This part guides the ram of a screw jack where it leaves the jack's tube, and ends its stroke. Heights are measured from the tube's top, z = 0.

- Tube: steel, 60 outside, 50 bore, upright.
- Ram: hard-chromed steel, 36 mm, slides at 6 mm/s and does not turn. It needs close guidance.
- Nut: fixed to the ram's foot, 48 outside, with a 35 mm socket in its top. At the bottom of the stroke its top is at z = -250. It must meet a firm stop after 200 mm.
- Stop load: if the limit switch fails, the drive pushes the nut up with 15 kN at most. The part must not leave the tube.
- A 34.7 x 3 O-ring wipes the ram and keeps dust out of the greased tube.
- Nothing may stand out past the tube's outside.
- 20 a year.

A slow ram of chromed steel under grease suits a plain bronze bearing. I turn it from cast CuSn12 tube and bore it in the same chucking, so bore and outside are concentric.

It reaches 50 mm into the tube, which puts its lower end at z = -50, where the nut arrives after 200 mm. The two faces share about 670 mm², so 15 kN press with 22 MPa.

That push tries to drive the bush out. At 0.06 mm oversize I estimate 22 MPa on the press fit. Over π x 50 x 48 mm and with a friction of 0.1 this would hold a plain bush with 17 kN, which no test has shown.

The fit alone is not safe enough: with 0.01 mm less oversize, which ordinary tolerances can cost, it would hold only 14 kN and the nut could drive the bush out. So four steel set screws M8 x 10 of class 45H lock the bush at z = -25, in holes tapped through tube and bush after pressing and deburred in the bore. Set in thread locker, as nothing stops their tips, and sunk by 0.5 mm, they end 1.5 mm short of the ram.

The screws carry the 15 kN alone. Over 4 x 8 x 5 mm it presses the bronze with 94 MPa, and CuSn12 yields at about 140 MPa. Their sockets can reach the joint between tube and bush, where about 19 mm² of each screw is left; the 200 MPa of shear there is little for hardened steel. I ask the tube's designer for the same four holes, 25 mm below the tube's top.

Pressing closes the 36.14 mm bore by a few hundredths, which leaves the ram about 0.1 mm. A 6 mm collar, as wide as the tube, sets the depth.

The wiper's groove is 40.8 mm across and 4 mm wide. It squeezes the 3 mm cord to 2.4 mm, or by 20%.

CAD program (FreeCAD, mm):

```python
"""Jack bush. Its lower end stops the nut."""

import FreeCAD as App
import Part
from FreeCAD import Vector

LIFT = 200
JACK_TUBE_TOP = 1130
JACK_NUT_Z = 830
SCREW_Z = -25
SCREW_CORE = 6.8  # for M8


def turned(profile):
    """Revolves an outline of (r, z) about z."""
    points = [Vector(r, 0, z) for r, z in profile]
    face = Part.Face(Part.makePolygon(points + points[:1]))
    return face.revolve(Vector(0, 0, 0), Vector(0, 0, 1), 360)


length = JACK_TUBE_TOP - (JACK_NUT_Z + 50 + LIFT)
bore = 36.14 / 2
groove = 40.8 / 2  # for the wiper

result = turned([
    (bore + 1, -length), (24.5, -length), (25.03, 2 - length), (25.03, 0),
    (30, 0), (30, 5), (29, 6), (bore, 6),
    (bore, 0), (groove, 0), (groove, -4), (bore, -4),
    (bore, 1 - length),
])
# Holes for the four set screws, tapped M8 together with the tube's after pressing
for x, y in ((1, 1), (-1, 1), (-1, -1), (1, -1)):
    result = result.cut(Part.makeCylinder(SCREW_CORE / 2, 30, Vector(0, 0, SCREW_Z), Vector(x, y, 0)))
Part.show(result)
```
